Design the slide that stops a tube anchor from lifting off its pins until a finger releases it. 500 a year, in a place that reagent may wet.

Datum: pump axis for y (right) and z (up); x forward from the rear block's face. The front block's face is at x 102.

- The slide runs left to right between ledges at z 29.8 and a bar at z 32.
- The anchor has two posts at x 3.2 and 86.5, tops at z 29.6, right-hand edges at y -10.6. Covered when shut, free after 3.5 mm of travel to the right.
- In the front block at x 96: a slot 4.05 wide whose left end is at y 2, and a face at y -10 with the seat of a 4 mm spring at z 26.4. The spring is 13.5 long when shut, starts at y 0, and pushes left with 2 to 3.5 N.

The tubes pull the anchor down, so the slide carries almost nothing.

With only spring and finger forces, thickness follows from the gap: a 2 mm sheet in 2.2 mm leaves 0.1 above and below. It is 304, laser-cut and folded, since it gets wet and its edges rub.

The shut edge lies at y -12, so it covers the posts by 1.4 mm. After 3.5 mm it clears them by about 2.

A slide 101 mm long would jam if both ends guided it. So only the front arm does: its edge is ground to run 0.05 from the block, and a pressed-in pin runs in the slot. The rear end has 1 mm of freedom.

Two holes of 3.98 mm grip 4 mm pins. The laser cuts them small and they are reamed to size, since it can't hold a press fit. The one at y 4 guides, and stops the latch when shut. The one at y -15.5 takes the spring, and meets the block's face after exactly 3.5 mm. Both lie in line with the arm, so finger and spring don't twist the slide.

The arm reaches out to y -34 for the finger; its right end is folded up 6.2 mm.

The part in CadQuery (millimetres):

```python
"""Latch. A slide under the top bar: it lies over the inlet anchor until a finger pushes its tab. Its front arm alone guides it.

x is 154 more here than in the brief, whose x starts at the rear block's face (HOUSING_X); y and z agree.
spare: grinding stock on its front edge."""

import cadquery as cq

LEFT = (0, -1, 0)
TIGHT = 0.02
BLOCK_X = (256, 275)
NOSE_Z = (-16.8, 29.8)
NOSE_L = 10
HOUSING_X = 154
LATCH_T = 2
LATCH_Y = (-12, 7)
LATCH_TAB = -34
LATCH_LIP = (25, 6.2)
LATCH_PLAY, LATCH_GUIDE, LATCH_FREE = 0.1, 0.05, 1  # under it, at its ground front edge and guide pin, and at its free rear end
LATCH_Z = NOSE_Z[1] + LATCH_PLAY
LATCH_PIN = (250, -15.5)
GUIDE_PIN = (LATCH_PIN[0], 4)


def folded(plane, a, b, t, r):
    """The section of a square fold: its outer corner at the origin, its legs a along x and b along y."""
    return (
        cq.Workplane(plane)
        .moveTo(a, 0)
        .lineTo(a, t)
        .lineTo(t + r, t)
        .tangentArcPoint((t, t + r), relative=False)
        .lineTo(t, b)
        .lineTo(0, b)
        .lineTo(0, r + t)
        .tangentArcPoint((r + t, 0), relative=False)
        .close()
    )


LATCH_X = (HOUSING_X + LATCH_FREE, BLOCK_X[0] - LATCH_GUIDE)
spare = 0

x0, x1, x2, (y0, y1), root = LATCH_X[0], BLOCK_X[0] - NOSE_L, LATCH_X[1] + spare, LATCH_Y, LATCH_LIP[0] - 3 * LATCH_T
latch = (
    cq.Workplane("XY", origin=(0, 0, LATCH_Z))
    .polyline([(x0, y0), (x1, y0), (x1, LATCH_TAB), (x2, LATCH_TAB), (x2, root), (x1, root), (x1, y1), (x0, y1)])
    .close()
    .extrude(LATCH_T)
    .edges("|Z")
    .filter(lambda e: e.Center().y < root - 1)
    .fillet(1)
    .faces(">Z")
    .workplane(origin=(0, 0, 0))
    .pushPoints([LATCH_PIN, GUIDE_PIN])
    .hole(4 - TIGHT)
)
lip_plane = cq.Plane(origin=(x1, LATCH_LIP[0], LATCH_Z), xDir=LEFT, normal=(-1, 0, 0))
lip = folded(lip_plane, 3 * LATCH_T, LATCH_LIP[1], LATCH_T, LATCH_T).extrude(-(x2 - x1))

result = latch.union(lip)
```
